Just beyond a trombone's mouthpiece, the air passage has to widen gently from a 10.65 mm hole to a slide tube of 12.9 mm bore, and this pipe makes that passage. Its rear end sits in a seat 11.6 mm in diameter and 4 mm deep, whose floor is the datum and holds the 10.65 mm hole. The slide tube begins 4 mm from the datum, on the same axis, and runs on for 680 mm. The pipe carries no load but its own weight, stays wet with breath water, and is needed 4,000 times a year.

The passage should open all the way, so both steps face outward: from the 10.65 mm hole to an 11 mm throat, and from 12.3 mm at the wide end to the tube's 12.9 mm. Between them the bore grows by 1.3 mm over 180 mm.

With no load to carry, the wall can be 0.25 mm. That makes the small end 11.5 mm outside, a solder fit in its seat. The wide end is 12.8 mm and simply rests in the slide tube with 0.1 mm of play.

Stock tube is parallel, so I cut a tapered strip of brass C260, wrap it on a mandrel from both edges and braze the seam. The 0.05 mm gap between the edges is filled by the braze.

The model, in FreeCAD:

```python
"""Leadpipe."""

import FreeCAD as App
import Part
from FreeCAD import Vector

SOLDER = 0.1  # play of a soldered socket, on the diameter
BORE = 12.9
THROAT_D, LEADPIPE_WALL, LEADPIPE_L, LEADPIPE_SEAM = 11, 0.25, 180, 0.05  # the braze fills the seam
LEADPIPE_D = BORE - SOLDER

outer = Part.makeCone(THROAT_D / 2 + LEADPIPE_WALL, LEADPIPE_D / 2, LEADPIPE_L)
inner = Part.makeCone(THROAT_D / 2, LEADPIPE_D / 2 - LEADPIPE_WALL, LEADPIPE_L)
pipe = outer.cut(inner)
seam = Part.makeBox(
    LEADPIPE_SEAM, BORE, LEADPIPE_L, Vector(-LEADPIPE_SEAM / 2, -BORE, 0)
)

result = pipe.cut(seam)
Part.show(result)
```
